The stem joins a suction cup to the turning spindle of a robot's plate-handling tool, and vacuum passes through it.

Spindle end: a shoulder, then a nose 11.9 mm in diameter and 17 mm long with a 6 mm air hole. Cup end: the cup has an M10 stud 12 mm long, and its lip stands 22 mm beyond the stem.

The plate is 286 mm across. The face that the cup holds must be at least 110 mm beyond the spindle's shoulder, so that the rim can meet a sponge wheel without the wheel touching the hoses. The sponge drags at the rim with 10 N, which gives 1.4 Nm of twist in either direction. The joint to the spindle must be airtight.

Wet clay all day. Keep it light, as it counts toward a 2 kg payload. One per arm, 300 a year.

A straight air way with a socket at one end and a thread at the other is a piece of tube. I saw it from drawn 6061-T6, 16 mm outside with a 4 mm wall, then drill and tap it.

It is 102 mm long. With the cup's 22 mm, the plate stands 124 mm from the shoulder, 14 mm more than asked.

The 8 mm bore is wider than the spindle's 6 mm hole, so it doesn't throttle the vacuum. One end is opened to 12 mm for 18 mm, so the nose goes fully in with a 0.05 mm gap for adhesive, which also seals. The bond carries 1430 / 6 = 240 N over 640 mm², about 0.4 MPa. The other end has an M10 thread 16 mm deep, enough for the 12 mm stud. The stud must be set with thread-locking compound, as the drag in one direction would otherwise unscrew the cup.

The weakest section is at the socket, 16 mm outside and 12 inside. There the drag bends it with at most 10 × 124 / 275 = 4.5 MPa, which is little for this alloy.

The part in CadQuery (millimetres):

```python
"""Tool stem. Z points toward the cup; z = 0 is the robot's flange, and the spindle's shoulder lies at z = 67."""

from math import radians, tan
import cadquery as cq

PITCH = 1.5
SPINDLE_NOSE_D = 12
SPINDLE_L = 84
STEM_D = 16
STEM_WALL = 4
STEM_FROM = 67
STEM_TO = 169
THREAD_D = 10
THREAD_DEPTH = 16

bore_r = STEM_D / 2 - STEM_WALL
slope = tan(radians(59))  # point of a long drill

# socket of the spindle
socket_r = SPINDLE_NOSE_D / 2
socket_end = SPINDLE_L + 1

# thread of the cup
drill_r = (THREAD_D - PITCH) / 2
thread_end = STEM_TO - THREAD_DEPTH
drill_end = thread_end - 2 * PITCH

result = (
    cq.Workplane("XZ")
    .polyline([
        (socket_r, STEM_FROM),
        (STEM_D / 2, STEM_FROM),
        (STEM_D / 2, STEM_TO),
        (THREAD_D / 2, STEM_TO),
        (THREAD_D / 2, thread_end),
        (drill_r, thread_end),
        (drill_r, drill_end),
        (bore_r, drill_end - (drill_r - bore_r) / slope),
        (bore_r, socket_end + (socket_r - bore_r) / slope),
        (socket_r, socket_end),
    ])
    .close()
    .revolve(360, (0, 0, 0), (0, 1, 0))
)
```
